A switchgear cabinet has two bays, each 800 mm wide. An upright stands between them at the front, and one at the back. One part should serve both places. Widths are from the line between the bays.

**Both:** 1,748 mm from floor to roof. Cross rails, 30 mm square, meet its sides at top and bottom.

**Front**
- Two doors close toward the line. Their seals press on strips from 7 to 22 mm on either side.
- Lock cams swing in behind the upright, 30.2 mm behind its front face, and reach to 13 mm from the line. Their 12 mm shafts turn at 58 mm.
- A bar on its rear face carries two door switches, 18 mm across, at 55 mm on either side.

**Back**
- Two sheet back panels meet on the line and are held there. They bring about 1 kN of switchgear weight.

Six a year.

The doors fix the section, and the back then gets the same one. A 60 x 30 mm box section with a 2 mm wall is set with its broad side to the front.

- **Width, 60 mm:** each seal ends 22 mm from the middle, so it lies wholly on the flat face, which ends at 26 mm where the 4 mm corner radius begins, with 4 mm to spare. The lock cams grip 17 mm behind the edge. The lock shafts pass 22 mm outside it and the door switches 16 mm.
- **Depth, 30 mm:** the cams slide in behind it with 0.2 mm of play.
- **At the back:** each panel gets 26 mm of flat face to be welded to.

Strength is ample. The rear upright's 1 kN on about 330 mm² is 3 MPa. A closed section also resists the twist when only one door is pulled shut.

It is sawn square to 1,748 mm from stock tube in S235, which welds easily to the floor, rails and panels.

The model, in build123d:

```python
"""Cabinet mullion."""

from math import cos, radians, sin
from build123d import *

CABINET_TOP = 2020
SHEET_T = 2
SKID = (150, 80, 6)
PLINTH = (60, 120, 3)
CABINET_Z = SKID[0] + PLINTH[1] + SHEET_T
CABINET_H = CABINET_TOP - CABINET_Z
MULLION = (60, 30, 2)
LOW = (Align.CENTER, Align.CENTER, Align.MIN)


def lifted(z):
    return Pos(0, 0, z)


def cross_holes(d, length, *places):
    """Holes along each place's own z, half the length each way."""
    with Locations(*places):
        Cylinder(d / 2, length, mode=Mode.SUBTRACT)


def rod(d, place, z0, z1, mode=Mode.ADD):
    with Locations(place * lifted(min(z0, z1))):
        Cylinder(d / 2, abs(z1 - z0), align=LOW, mode=mode)


def mitres(length, start, end):
    for z, angle, keep in ((0, start, Keep.TOP), (length, end, Keep.BOTTOM)):
        split(bisect_by=Plane((0, 0, z), z_dir=(-sin(radians(angle)), 0, cos(radians(angle)))), keep=keep)


section = MULLION
length = CABINET_H
start = 0
end = 0
hole = 0
holes = ()
access = 0

w, h, wall = section
with BuildPart() as piece:
    with BuildSketch(Plane.XY.offset(-w)):
        RectangleRounded(w, h, 2 * wall)
        RectangleRounded(w - 2 * wall, h - 2 * wall, wall, mode=Mode.SUBTRACT)
    extrude(amount=length + 2 * w)
    mitres(length, start, end)
    if holes:
        cross_holes(hole, 2 * max(w, h), *holes)
    for place in holes if access else ():
        rod(access, place, -max(w, h), 0, Mode.SUBTRACT)

result = piece.part
```
